A rubber bump stop ends the stroke of a jumping stilt, and this part holds it across the open front of a swinging aluminium link. The link's two walls are 3 mm thick and 49.6 mm apart over their outsides; their front edges are straight for 98 mm. Each wall has a 20 mm hole, centred 82 mm from the upper end of its front edge and 16.5 mm in from it. The stop has a 25 mm base and an M6 stud, which must stand on the centre line 58 mm from the upper end of those edges, with its nut inside the link. Allow for blows of about 1,000 N square to the edges. The part stays on the link for life, outdoors, and 4,000 are needed a year.

A shallow U of 3 mm 5052-H32 sheet, the same family as the link, can be welded to it and, like it, needs no coating. It is 49.8 mm wide inside, so it slips over the walls with 0.1 mm on each side. Its own walls are 14 mm deep and lap the link by 8 mm, which gives a long edge for the fillet weld. The weld breaks off for 11 mm on each side, where this edge crosses the link's 20 mm hole. The web stands 3 mm off the link's edges, so that its inside bends don't foul their corners.

At 96 mm long it uses nearly all of the straight edge and spreads the blow. It starts 4 mm below the upper end of the link's edges, which puts the stud's hole, 54 mm along it, at 58 mm; its lower end runs 2 mm past the straight, where the edges fall away from the web. Taken as a simple beam over its whole length, less the stud's hole, it sees 1,000 × 49.8 / 4 / 134 = 93 MPa, under the sheet's yield of about 160.

One 6.6 mm hole takes the stud; there are four 5 mm holes beside it. The piece is laser-cut and bent twice.

CAD program (FreeCAD, mm):

```python
"""Buffer bridge.

The origin is at the middle of its length and width, on the web's outer face; the walls reach toward -z, over the outsides of the link's.
+x runs toward the link's lower end. The bridge's upper end, x = -48, lies 4 mm below the upper end of the link's edges,
and buffer_at is measured from it.
"""

import FreeCAD as App
import Part
from FreeCAD import Vector

sheet, bend_r = 3, 3
corner = sheet + bend_r
inner_w = 35  # inside the channels that the link straddles
outer_w = inner_w + 2 * sheet
ear_gap = outer_w + 2.6  # between the link's walls
m6_hole = 6.6
bridge_l = 96
bridge_h = 14
buffer_at = 54
bridge_holes = [(x, y, 5) for x in (16, 40) for y in (-14, 14)]

bridge_gap = ear_gap + 2 * sheet + 0.2


def rounded_box(width, height, radius):
    """A box on z = -bridge_h, with its two upper edges along x rounded."""
    box = Part.makeBox(
        bridge_l, width, height, Vector(-bridge_l / 2, -width / 2, -bridge_h)
    )
    top = height - bridge_h
    edges = [
        e
        for e in box.Edges
        if all(abs(v.Z - top) < 1e-6 for v in e.Vertexes)
        and abs(e.Vertexes[0].Y - e.Vertexes[1].Y) < 1e-6
    ]
    return box.makeFillet(radius, edges)


inside = rounded_box(bridge_gap, bridge_h - sheet, bend_r)
part = rounded_box(bridge_gap + 2 * sheet, bridge_h, corner).cut(inside)

for x, y, d in [(buffer_at - bridge_l / 2, 0, m6_hole)] + bridge_holes:
    part = part.cut(Part.makeCylinder(d / 2, sheet + 2, Vector(x, y, -sheet - 1)))

result = part
Part.show(result)
```
